Bed of a hand tile cutter carried by one person. Datum: floor z 0, score line y 0, fence pivot x 0; mm.
- Tile: borne under the score at z 64, x 14–1,030.
- Rail supports: seats z 48, x −130 and 1,060; M8 at y ±41, one M12 each at y 0, 5 mm further inboard; 57 mm aprons outside, down to z 33.
- Two 1.2 mm tables, y ±4 to ±167, top z 64, sinking 3.5: M5 studs in 14 mm springs at (34, 28), (163, 144), (448, 66), (858, 140), (901, 28), mirrored.
- Fence plate, underside z 64.5, angle read at its back, x −38: 8 mm pivot; M6 at x −92; 5 mm index pin, radius 149, at 66, 111 and 156 degrees. The side stop that slides along it halts at y 88.
- Side arms, 30 wide: M8 at (208, ±154), below z 35, folding to x 468.
- Rubber feet, 14 mm necks: (−70, ±135), (540, ±140), (980, ±140), shoulder z 6.
- Snapping: 11.8 kN beside a support, 4 kN mid-length.
- 8,000 a year.

So many bosses at fixed places, on something one person carries, point to one aluminium casting. At 8,000 a year the die pays. It is A380, open underneath, powder coated, then drilled, reamed and tapped, so that no powder narrows the holes.

Snapping bends the base lengthwise between the supports. Four ribs, about 40 mm deep, run under the 4.4 mm deck at y ±16 and ±41, close to the load. The outer pair fades out toward the ends.

The tile bears on a ridge 5.6 mm wide, which leaves 1.2 mm to each table. Five spigots on each side guide the springs and stop the table after 3.5 mm. Seventeen posts a side stop it at the same depth, so that thin sheet isn't left to span between the spigots.

A curved track carries the fence plate. The pivot and the three index seats are reamed, because they set the angle. Windows in the deck save weight where the tables cover them. Openings in the side walls let the arms swing, and recesses take them when folded.

The model, in build123d:

```python
"""Base."""

from functools import cache
from math import cos, radians, sin, sqrt, tan
from build123d import *

NOSE_X, TAIL_X, HALF_W, END_R = -154, 1084, 169, 270
BASE_Z, SKIRT_Z, DECK_Z, WALL, SIDE_WALL, BASE_DRAFT = 3, 10, 48, 4.4, 3, 3
RECESS = [(214, HALF_W), (248, 135), (468, 135), (504, HALF_W)]
RIDGE_X, RIDGE_W = (14, 1030), 5.6
CROSS_RIBS = [20, 120, 310, 520, 760, 950]
BEAMS, BEAM_T, BEAM_RAMP = [(16, NOSE_X - 10, TAIL_X + 10), (41, -10, 920)], 4.6, 90  # ribs that carry the breaker's bending: offset, and where their full depth starts and ends
WINDOWS = [(44, 110, 49, 90), (140, 300, 49, 122), (320, 434, 49, 122), (464, 510, 49, 122), (556, 750, 49, 148), (770, 886, 49, 124),
           (320, 510, 21, 36), (530, 750, 21, 36), (770, 886, 21, 36)]  # in the deck under the tables
FEET = [(-70, 135), (540, 140), (980, 140)]
SOCKET_D, SOCKET_Z, SPIGOT_D = 14, 6, 11.4
TICK_STEP, TICK_FROM, TICK_SHORT, TICK_LONG = 5, 118, 20, 30
INDEX_R, INDEX_ANGLE, INDEX_D, SEAT_Z = 149, 111, 5, 41  # the index plunger has reamed seats at zero and at both mitres
DIMPLES = [(-59, -116), (-87, -97), *[(TAIL_X - 58, side * (HALF_W - 20)) for side in (-1, 1)]]
TRACK_R, TRACK_ANGLE, TRACK_W = 86, 96, 6  # the fence plate lies on this track, whose end halts the side stop
TABLE_Z = 64
TABLE_T = 1.2
SINK = 3.5
STUDS = [(34, 28), (163, 144), (448, 66), (858, 140), (901, 28)]
POST_D, POSTS = 6, [(16, 90), (76, 97), (106, 127), (140, 156), (228, 138), (310, 123), (449, 123), (512, 156), (600, 156), (690, 156), (908, 110),
                    (533, 96), (760, 96), (170, 12), (310, 12), (600, 12), (750, 12)]  # on the deck, under each table
EMBOSS = 0.8
TABLE_SPRING = dict(wire=1.0, outer=14, active_coils=4, free_length=21, fitted_length=TABLE_Z - EMBOSS - TABLE_T - DECK_Z)
SUPPORT_X = (NOSE_X + 24, TAIL_X - 24)
BOLT_Y = 41
APRON_Z = 33
COLUMN_Y = 30
ANCHOR_X = 5
ANCHOR_D = 12
ANCHOR_Z = 40
FENCE_BACK = -38
PLATE_Z = 64.5
SLOT_R = 92
SWING = 45
PIVOT_D = 8
PIVOT_Z = 34
ARM_AT = (208, 154)
ROOT_Z = (14, 35)
PRESS = 0.03  # a hole for a dowel is reamed or ground this much under size
CUT = Mode.SUBTRACT


def polar(r, angle):
    return r * cos(radians(angle)), r * sin(radians(angle))


def both_sides(points):
    return [(x, side * y) for x, y in points for side in (-1, 1)]


def mirrored(half):
    return half + [(-a, *rest) for a, *rest in reversed(half) if a]


def outline(points, radius=0, mode=Mode.ADD):
    """Adds a polygon to the open sketch; a third number is that corner's own radius."""
    with BuildSketch() as shape:
        Polygon(*[p[:2] for p in points], align=None)
        for p in points:
            if r := p[2] if len(p) > 2 else radius:
                fillet(shape.vertices().sort_by_distance(p[:2])[0], r)
    add(shape.sketch, mode=mode)


def peg(at, along, d, length, taper=0):
    """A round boss, core or pin that narrows from its foot by its draft."""
    tip = d / 2 - length * tan(radians(taper))
    plane = Plane(at, z_dir=along)
    return Solid.make_cone(d / 2, tip, length, plane) if taper else Solid.make_cylinder(d / 2, length, plane)


def hole(at, along, d, depth, **more):
    return dict(at=at, along=along, d=d, depth=depth, **more)


BOLTS = both_sides([(x, BOLT_Y) for x in SUPPORT_X])
ANCHORS = [(SUPPORT_X[0] + ANCHOR_X, 0), (SUPPORT_X[1] - ANCHOR_X, 0)]
SEATS = [polar(INDEX_R, INDEX_ANGLE + angle) for angle in (0, -SWING, SWING)]
BOSSES = [(p, 8, 16, 28) for p in BOLTS] + [(p, 8, 16, ROOT_Z[1]) for p in both_sides([ARM_AT])]  # place, thread, diameter, underside
BASE_HOLES = [hole((*p, DECK_Z), (0, 0, -1), 6.8, DECK_Z - z + 3, tap=m) for p, m, _, z in BOSSES]
BASE_HOLES += [hole((-SLOT_R, 0, PLATE_Z), (0, 0, -1), 5, 24, tap=6)] + [hole((*p, TABLE_Z), (0, 0, -1), 5.5, 24) for p in both_sides(STUDS)]
BASE_HOLES += [hole((*p, DECK_Z), (0, 0, -1), ANCHOR_D + 1.5, DECK_Z - ANCHOR_Z + 2) for p in ANCHORS]
BASE_HOLES += [hole((0, 0, DECK_Z), (0, 0, -1), PIVOT_D - 0.3, DECK_Z - PIVOT_Z + 4, ream=PIVOT_D - PRESS)]
BASE_HOLES += [hole((*p, DECK_Z), (0, 0, -1), INDEX_D - 0.2, DECK_Z - SEAT_Z + 3, ream=INDEX_D) for p in SEATS]


def base_body(inset, top):
    half, r = HALF_W - inset, END_R - inset
    bow = inset + r - sqrt(r * r - half * half)
    side = [(NOSE_X + bow, half), *[(x + way * inset * tan(radians(22.5)), y - inset) for (x, y), way in zip(RECESS, (-1, -1, 1, 1))], (TAIL_X - bow, half)]
    with BuildPart() as body:
        with BuildSketch(Plane.XY.offset(BASE_Z)) as plan:
            with BuildLine():
                Polyline(side)
                ThreePointArc(side[0], (NOSE_X + inset, 0), (side[0][0], -half))
                ThreePointArc(side[-1], (TAIL_X - inset, 0), (side[-1][0], -half))
                Polyline([(x, -y) for x, y in side])
            make_face()
            fillet([v for v in plan.vertices() if v.X < 0], 28 - inset)
            fillet([v for v in plan.vertices() if v.X > 0], 10)
        extrude(amount=top - BASE_Z)
        draft(body.faces().sort_by(Axis.Z)[1:-1], Plane.XY.offset(BASE_Z), BASE_DRAFT)
    return body.part


def base_openings():
    """The windows in the deck, and the gates in the side walls through which the arms swing."""
    with BuildPart() as gates:
        with BuildSketch(Plane.XY.offset(DECK_Z - WALL - 1)):
            for x0, x1, y0, y1 in WINDOWS:
                with Locations(both_sides([((x0 + x1) / 2, (y0 + y1) / 2)])):
                    RectangleRounded(x1 - x0, y1 - y0, 7)
        extrude(amount=WALL + 1, taper=BASE_DRAFT)
        with BuildSketch(Plane.XY.offset(BASE_Z - 1)):
            with Locations(both_sides([(ARM_AT[0] + 6, ARM_AT[1] + 6)])):
                RectangleRounded(90, 48, 4)
        extrude(amount=ROOT_Z[1] + 2 - BASE_Z, taper=BASE_DRAFT)
        add([peg((*p, ROOT_Z[1]), (0, 0, 1), 19, 2, -3) for p in both_sides([ARM_AT])], mode=CUT)
    return gates.part


@cache
def base_casting():
    under = DECK_Z - WALL
    with BuildPart() as room:  # the open underside with its ribs and bosses
        add(base_body(SIDE_WALL + 0.8, under))
        for y, x0, x1 in BEAMS:
            with BuildSketch(Plane.XY.offset(under)), Locations(both_sides([((NOSE_X + TAIL_X) / 2, y)])):
                Rectangle(TAIL_X - NOSE_X, BEAM_T + 1.4)
            beams = extrude(amount=BASE_Z - under, taper=1, mode=Mode.PRIVATE)
            with BuildSketch(Plane.XZ):
                low, far = under - 8, 2 * BEAM_RAMP
                outline([(x0 - far, DECK_Z), (x0 - far, low), (x0 - BEAM_RAMP, low), (x0, BASE_Z), (x1, BASE_Z), (x1 + BEAM_RAMP, low), (x1 + far, low), (x1 + far, DECK_Z)])
            add(beams & extrude(amount=HALF_W, both=True, mode=Mode.PRIVATE), mode=CUT)
        with BuildSketch(Plane.XZ):
            with Locations([(x, 0) for x in CROSS_RIBS]):
                outline(mirrored([(2, under), (1.3, 20)]))
        extrude(amount=HALF_W, both=True, mode=CUT)
        fillet(room.edges().group_by(Axis.Z)[-1], 1.5)
        for p, m, d, z in BOSSES:
            add(peg((*p, under), (0, 0, -1), d + 1, under - z, 2), mode=CUT)
        add([peg((0, 0, under), (0, 0, -1), 18, under - PIVOT_Z, 2), *[peg((*p, under), (0, 0, -1), 11, under - SEAT_Z, 2) for p in SEATS]], mode=CUT)
        add(peg((0, 0, PIVOT_Z), (0, 0, 1), PIVOT_D - 1, DECK_Z - PIVOT_Z - 3, 2.5))
        for p in ANCHORS:
            add(peg((*p, under), (0, 0, -1), 29, under - ANCHOR_Z, 2), mode=CUT)
            add(peg((*p, ANCHOR_Z), (0, 0, 1), ANCHOR_D + 0.6, DECK_Z - ANCHOR_Z - 2, 2.5))
        for p in both_sides(FEET):
            add(peg((*p, under), (0, 0, -1), SOCKET_D + 8, under - SOCKET_Z, 1), mode=CUT)
            add(peg((*p, SOCKET_Z), (0, 0, 1), SOCKET_D, under - SOCKET_Z, 1.6))
        for p, m, d, z in BOSSES:
            add(peg((*p, BASE_Z), (0, 0, 1), d + 2, z - BASE_Z, 2))
            add(peg((*p, z), (0, 0, 1), m - 1.6, DECK_Z - z - 3, 2.5))
        with BuildSketch(Plane.XY.offset(under)):
            with Locations([(x + way * 23, 0) for x, way in zip(SUPPORT_X, (-1, 1))]):
                RectangleRounded(23, 2 * COLUMN_Y + 10, 4)
        extrude(amount=APRON_Z - WALL - 1 - under, taper=3, mode=CUT)
        add([peg((*p, under), (0, 0, 1), 4.6, 12, 3) for p in [(-SLOT_R, 0), *both_sides(STUDS)]])
    with BuildPart() as base:
        add(base_body(0.8, DECK_Z))
        fillet(base.edges().group_by(Axis.Z)[-1], 2.5)
        add(base_body(0, SKIRT_Z))
        with BuildSketch(Plane.XY.offset(DECK_Z)):  # breaking ridge
            with Locations((sum(RIDGE_X) / 2, 0)):
                Rectangle(RIDGE_X[1] - RIDGE_X[0], RIDGE_W + 1.4)
        extrude(amount=TABLE_Z - DECK_Z, taper=2.5)
        with BuildSketch(Plane.XY.offset(DECK_Z)):
            SlotArc(CenterArc((0, 0), TRACK_R, TRACK_ANGLE, 360 - 2 * TRACK_ANGLE, mode=Mode.PRIVATE), TRACK_W)
        extrude(amount=PLATE_Z - DECK_Z, taper=2.5)
        add(peg((-SLOT_R, 0, DECK_Z), (0, 0, 1), 16.4, PLATE_Z - DECK_Z, 2.5))
        for p in both_sides(STUDS):  # spigots that guide studs and springs, and on which the tables bottom
            add(peg((*p, DECK_Z), (0, 0, 1), SPIGOT_D, TABLE_SPRING["fitted_length"] - SINK, 2))
        add([peg((*p, DECK_Z), (0, 0, 1), POST_D, TABLE_Z - TABLE_T - SINK - DECK_Z, 3) for p in both_sides(POSTS)])  # posts that bear the sunk tables when the tile snaps
        with BuildSketch(Plane.XY.offset(APRON_Z - 0.5)):  # notches for the supports' aprons
            with Locations([(x + way * 23, 0) for x, way in zip(SUPPORT_X, (-1, 1))]):
                Rectangle(15, 2 * COLUMN_Y - 1)
        extrude(amount=DECK_Z - APRON_Z + 1, taper=-3, mode=CUT)
        with BuildSketch(Plane.XY.offset(DECK_Z)):  # angle scale, read at the fence's back
            for angle in range(-SWING, SWING + 1, TICK_STEP):
                length = TICK_SHORT if angle % 15 else TICK_LONG
                with Locations([Rot(0, 0, angle) * Pos(FENCE_BACK, side * (TICK_FROM + length / 2)) for side in (-1, 1)]):
                    Rectangle(1.2, length)
        extrude(amount=-0.6, mode=CUT)
        for p in DIMPLES:
            add(peg((*p, DECK_Z), (0, 0, -1), 6.6, 2, 6), mode=CUT)
        add(room.part, mode=CUT)
        add(base_openings(), mode=CUT)
    return base.part


blank = base_casting()
holes = BASE_HOLES

with BuildPart() as piece:
    add(blank)
    for h in holes:
        d = h.get("tap") or h.get("ream") or h["d"]
        with BuildSketch(Plane(h["at"], z_dir=h["along"]).location * Plane.XZ.location):
            step = [(d / 2, h.get("tap_depth", h["depth"] - 0.5)), (h["d"] / 2, h.get("tap_depth", h["depth"] - 0.5))] if d > h["d"] else []
            outline([(0, 0), (d / 2, 0), *step, (h["d"] / 2, h["depth"]), (0, h["depth"] + 0.3 * h["d"])])
        revolve(axis=Axis(h["at"], h["along"]), mode=CUT)

result = piece.part
```
